- Clamps a row of chip leads beside the body while a former bends them.
- Datum: y 0 at the body's side, positive outward; z 0 at the ledge on which this part rests when the press is open.
- The leads lie on an anvil ridge from y 0 to 1.5. The pad must touch them 1.5 mm before the former, whose tip hangs at z −13.8.
- Former: inner face at y 1.75, 80 mm long.
- Chip bodies rise up to 8 mm above their leads. An opposite, equal pad can come as near as y −6 with its y 0 plane.
- Two springs push down at (±47, 9.5), 120 N each at most; two 6 mm guide pins (6.012 mm), pressed into the pad and rising with it, stand at (±58, 7).
- Room at each end: x 40.5 to 64, up to y 17 and z 23, in which the pad must rise 15 mm.
- 40 a year.

Only 1.5 mm of lead may be touched, yet springs and pins need far more room. So the pad is a thin blade across the whole row, with an ear at each end, outside the former.

The tip is at z −15.3, 1.5 mm ahead of the former, and covers y 0 to 1.5. For 8.5 mm above the tip the blade stays 1.5 mm thick, to clear the chip's body. A step at 8 mm would leave no gap over a body that rises the full 8 mm, and the pad could land on the body instead of the leads; this blade leaves 0.5 mm. Higher up it thickens inward to 3 mm, which still leaves 3 mm between two pads at the smallest setting.

The ears are 8 mm high, so that they can rise 15 in a 23 mm pocket. They start at x 41.5, 1.5 mm clear of the former. Between the springs the blade bends on edge: under a very short row its 3 mm part alone would see 120 N x 47 mm on 110 mm³, or 51 N/mm².

It is milled from O1, hardened to 60 HRC against wear from the leads, and ground.

CAD program (CadQuery, mm):

```python
"""Pressure pad. The ledge, z 0 in the brief, is at z 225 here."""

import cadquery as cq

SIDES = (-1, 1)
SHOE_Z = (300, 325)
WAY_H = 13
SLIDE_HALF = 64
UPPER_SLIDE_Z = (225, SHOE_Z[0] - WAY_H)
TOOL_HALF = 40
SHOULDER = 1.5
UPPER_TOOL_HALF = SLIDE_HALF - 1
PAD_TIP = 209.7
TOOL_HEAD = 8
PAD_BACK = 15
PAD_RELIEF = 8.5  # room between the pads for the thickest body, with its leads at its belly, and 0.5 over it
PAD_PINS = [(side * 58, 7) for side in SIDES]
TOOL_PIN = 6

low = UPPER_SLIDE_Z[0]
lug_inner = TOOL_HALF + 1.5
lug_x = (lug_inner + UPPER_TOOL_HALF) / 2
lug_y = (SHOULDER + PAD_BACK) / 2

bar = (
    cq.Workplane("YZ")
    .polyline([
        (0, PAD_TIP),
        (SHOULDER, PAD_TIP),
        (SHOULDER, low + TOOL_HEAD),
        (-SHOULDER, low + TOOL_HEAD),
        (-SHOULDER, PAD_TIP + PAD_RELIEF),
        (0, PAD_TIP + PAD_RELIEF),
    ])
    .close()
    .extrude(UPPER_TOOL_HALF, both=True)
)

lugs = (
    cq.Workplane("XY", origin=(0, 0, low))
    .pushPoints([(side * lug_x, lug_y) for side in SIDES])
    .rect(UPPER_TOOL_HALF - lug_inner, PAD_BACK - SHOULDER)
    .extrude(TOOL_HEAD)
)

pins = (
    cq.Workplane("XY", origin=(0, 0, low))
    .pushPoints(PAD_PINS)
    .circle(TOOL_PIN / 2)
    .extrude(TOOL_HEAD)
)

result = bar.union(lugs).cut(pins)
```
